Design the piece that holds a valve's plastic sealing tip on its stem, guides it, and keeps it from being crushed. Datum is the stem's foot face, 10.4 mm across, with a blind M5 thread 8.5 mm deep.

The tip is 9.5 mm in diameter. Its back is 2.2 mm and its nose 7.2 mm below datum. It has a round groove, 0.7 mm radius and 0.5 mm deep, centred 3.5 mm below datum. The seat is a 118° steel cone, its apex 8.1 mm below datum when the tip first touches. After 0.25 mm more, metal must take up to 2,400 N outside the 9.5 mm sealing ring. It runs in a 13.5 mm bore, along which damp gas must pass. Pressure swings between vacuum and 69 bar, so no pocket may trap gas. It must stay tight against 0.4 N m of drag. Make 5,000 a year.

The holder needs a skirt that can be rolled into the tip's groove without cracking, in damp gas. So it is turned from 316, which is ductile, with a 0.75 mm skirt wall.

The skirt's edge is coned like the seat from 10.16 mm out to 11 mm. It stands 0.25 mm off the seat at first touch, then lands outside the sealing ring.

Above the skirt, a 13.4 mm land guides the tip with 0.1 mm of play. Two flats 12 mm apart leave a gas path on each side and take the spanner.

The M5 stud has a 3.9 mm relief, so the shoulder seats fully. Tightening to 1.4 N m gives about 1,400 N. Over the drilled relief's 10.8 mm², that is 130 MPa.

The stem's blind hole and the tip's pocket would both trap gas. A 1.2 mm hole through the stud joins them, and a 1 mm cross hole opens it at one flat.

The model, in build123d:

```python
"""Tip holder, stud up. z = 0 is the skirt's edge; the datum, the stem's foot face, is at z = 4.8."""

from math import radians, tan
from build123d import *

STUD_D = 5
SQUEEZE = 0.25  # from the tip's first touch until the holder's skirt lands on the seat
CONE = 118  # seat and tip
POINT = 1 / tan(radians(CONE / 2))
BREAK = 0.3  # broken edges
GUIDE_D = 13.5
TIP_D, TIP_L, TIP_NOSE, TIP_PROUD, POCKET_LEAD = 9.5, 5, 3, 2.4, 0.1  # 55 mm2 of it bear on the seat, outside the 4.5 orifice
CRIMP_R, CRIMP_DEPTH, CRIMP_Z = 0.7, 0.5, 1.3  # above the skirt's edge
SKIRT_D, HOLDER_D, HOLDER_AF, HOLDER_H = 11, GUIDE_D - 0.1, 12, 4.8
STUD_L, STUD_RELIEF_D, STUD_RELIEF_L = 6.5, 3.9, 1.5
VENT_D, CROSS_VENT_D = 1.2, 1  # they open the stem's blind hole and the insert's pocket to the chamber
POCKET = TIP_L - TIP_PROUD
VENT_Z = (POCKET + HOLDER_H) / 2
STOP_D = TIP_NOSE + 2 * (TIP_PROUD - SQUEEZE) / POINT  # from here outward the skirt's edge is coned like the seat
STOP_H = (SKIRT_D - STOP_D) / 2 * POINT
UP = (Align.CENTER, Align.CENTER, Align.MIN)


def half(*steps):
    """Half section of a round piece, from (diameter, height) corners."""
    return Polygon(*[(d / 2, z) for d, z in steps], align=None)


def corners_at(sketch, *steps):
    """The vertices of a half section at these (diameter, height) corners."""
    return [sketch.vertices().sort_by_distance((d / 2, z, 0))[0] for d, z in steps]


crimped = True

top, neck = HOLDER_H + STUD_L, HOLDER_H + STUD_RELIEF_L
with BuildPart() as holder:
    with BuildSketch(Plane.XZ) as section:
        half((TIP_D, 0), (STOP_D, 0), (SKIRT_D, STOP_H), (SKIRT_D, POCKET), (HOLDER_D, POCKET), (HOLDER_D, HOLDER_H),
             (STUD_RELIEF_D, HOLDER_H), (STUD_RELIEF_D, neck), (STUD_D, neck), (STUD_D, top), (VENT_D, top), (VENT_D, POCKET), (TIP_D, POCKET))
        chamfer(corners_at(section, (STUD_D, top)), (STUD_D - STUD_RELIEF_D) / 2)
        chamfer(corners_at(section, (HOLDER_D, POCKET), (HOLDER_D, HOLDER_H)), BREAK)
        chamfer(corners_at(section, (TIP_D, 0)), POCKET_LEAD)
        if crimped:  # the skirt, rolled into the insert's groove
            with Locations((TIP_D / 2 + CRIMP_R - CRIMP_DEPTH, CRIMP_Z)):
                Circle(CRIMP_R)
            with Locations((SKIRT_D / 2 + CRIMP_R - CRIMP_DEPTH, CRIMP_Z)):
                Circle(CRIMP_R, mode=Mode.SUBTRACT)
    revolve(axis=Axis.Z)
    with Locations(*[(0, side * HOLDER_AF, 0) for side in (-1, 1)]):  # flats for the spanner, and for the gas to pass the guide
        Box(HOLDER_D, HOLDER_AF, HOLDER_H, align=UP, mode=Mode.SUBTRACT)
    with Locations(Plane((0, -HOLDER_AF / 2, VENT_Z), z_dir=(0, -1, 0))):
        Hole(CROSS_VENT_D / 2, HOLDER_AF / 2)

result = holder.part
```
